When a robot's elbow overruns its range, a lug on the elbow must run into a fixed block on the aluminium upper arm, one lug for each direction. The block sits on a flat face of the arm, centred 99 mm from the elbow axis, with its ends facing the lugs. At contact the lugs' faces stand 28 mm to either side of the centre, parallel to each other, and cover heights from 4.5 to 25.5 mm above the arm's face. A rubber buffer, 20 mm across and 6 mm thick, goes between block and lug on each side. The elbow's boss turns inside 76 mm radius, and the arm's face ends at 114 mm. The drive can push with 612 N·m. 1,500 blocks a year, in weld spatter.

At 99 mm radius, 612 N·m becomes 6.2 kN on one end of the block. A solid piece of S355, laser-cut from 25 mm plate and painted, takes that without any shaping beyond its outline and two holes.

The lugs leave 56 mm between their faces, and two 6 mm buffers take 12 of it, so the block is 44 mm long. It is 26 mm wide, which gives each 20 mm buffer a full flat to be glued on, and stays between 86 and 114 mm from the axis.

Two M10 screws, 21 mm apart, hold it. Even with no friction under the block they see only 6,200/(2 × 58) = 53 MPa in shear. Their heads are sunk 10 mm, flush with the top, and leave 15 mm of steel beneath. The counterbores come within 2.5 mm of the ends, behind the upper part of the buffers; that is the price of a short block with two large screws.

The model, in CadQuery:

```python
"""J3 stop."""

import cadquery as cq

CLEARANCE = {3: 3.4, 4: 4.5, 5: 5.5, 6: 6.6, 8: 9, 10: 11, 16: 18, 20: 22}  # ISO 273
COUNTERBORE = {4: 7.5, 5: 9.5, 6: 11, 10: 18, 16: 32}

STOP_T = 25
J3_STOP = (44, 26)
J3_STOP_R = 99

result = (
    cq.Workplane("XY", origin=(0, -J3_STOP_R, 0))
    .box(*J3_STOP, STOP_T, centered=(True, True, False))
    .edges("|Z")
    .fillet(2.5)
    .faces(">Z")
    .workplane(origin=(0, -J3_STOP_R, STOP_T))
    .pushPoints([(x, 0) for x in (-10.5, 10.5)])
    .cboreHole(CLEARANCE[10], COUNTERBORE[10], 10)
)
```
